- Passes a solenoid's 4 mm upward stroke through a deck to a pawl, which it swings open to release a stack of plates.
- Datum: the floor's top face, on the solenoid's axis.
- Solenoid: an M3 stud stands 6 mm above the floor when off; the pusher then rests on the solenoid's end, flush with the floor.
- Deck: underside at 33 mm, top at 38 mm, with a 4 mm hole on the axis. The deck's underside ends the stroke.
- Pawl: its tab's underside is at 43.5 mm, 4.8 mm from the pawl's pivot. It must rise 1.2 mm, tilting 14 degrees, against about 2 N.
- Beside it, between floor and deck, a moving plate carrier passes 2.8 mm from the axis. Above the deck a magazine wall stands 2.4 mm from the axis.
- Spilt samples and 70% ethanol reach it through the deck.
- 600 a year.

This is a stepped pin, turned in one piece from 303 stainless, which cuts freely and stands the spills that come through the deck's hole.

The length follows from the stroke. The tab must end 43.5 + 1.2 = 44.7 mm up, so with 4 mm of travel the pin is 40.7 mm long. At rest its tip stands 2.7 mm above the deck and 2.8 mm below the tab, so the pawl stays shut.

The body is 5 mm in diameter. That leaves 1 mm of wall round the M3 thread and only 0.3 mm to the passing carrier, so the widest carrier must be run past the fitted pushers on the first build. It ends at 29 mm, so its shoulder meets the deck after exactly 4 mm.

The nose is 3 mm thick, with 0.5 mm of clearance all round in the deck's hole and 0.9 mm to the magazine wall. Its tip is rounded by 1.2 mm, because the tab tilts and slides on it. The thread is 7 mm deep for the 6 mm stud.

The part in OpenSCAD (millimetres):

```openscad
// Pusher.

$fn = 96;

SILL_Z = 5.5;
PUSHER_D = 5;
PUSHER_TRAVEL = 4;
PUSHER_LIFT = 1.2;
DECK_Z = 225;
DECK_T = 5;
FLOOR_Z = 187;
GAP = DECK_Z - DECK_T - FLOOR_Z;  // the room between floor and deck, where the plate carrier passes
PUSHER_NOSE = DECK_T + SILL_Z + PUSHER_LIFT - PUSHER_TRAVEL;
NOSE_R = 1.5;
NOSE_FILLET = 1.2;
eps = 0.01;

// A hole that starts at z = 0, goes up and ends in the drill's point.
module blind(d, depth) {
    rotate_extrude()
        polygon([[0, -eps], [d / 2, -eps], [d / 2, depth], [0, depth + 0.3 * d]]);
}

module tapped(d, pitch, depth) {
    blind(d - pitch, depth + 3 * pitch);
    translate([0, 0, -eps])
        cylinder(d = d, h = depth + eps);
}

// The nose with its rounded tip; its foot is sunk into the body.
module nose() {
    sunk = 2 * NOSE_R;
    length = PUSHER_NOSE + PUSHER_TRAVEL + sunk;
    translate([0, 0, GAP - PUSHER_TRAVEL - sunk])
        rotate_extrude()
            intersection() {
                offset(r = NOSE_FILLET)
                    offset(delta = -NOSE_FILLET)
                        translate([-NOSE_R, 0])
                            square([2 * NOSE_R, length]);
                translate([0, -eps])
                    square([2 * NOSE_R, length + 2 * eps]);
            }
}

module pusher() {
    difference() {
        union() {
            cylinder(d = PUSHER_D, h = GAP - PUSHER_TRAVEL);
            nose();
        }
        tapped(3, 0.5, 7);
    }
}

pusher();
```
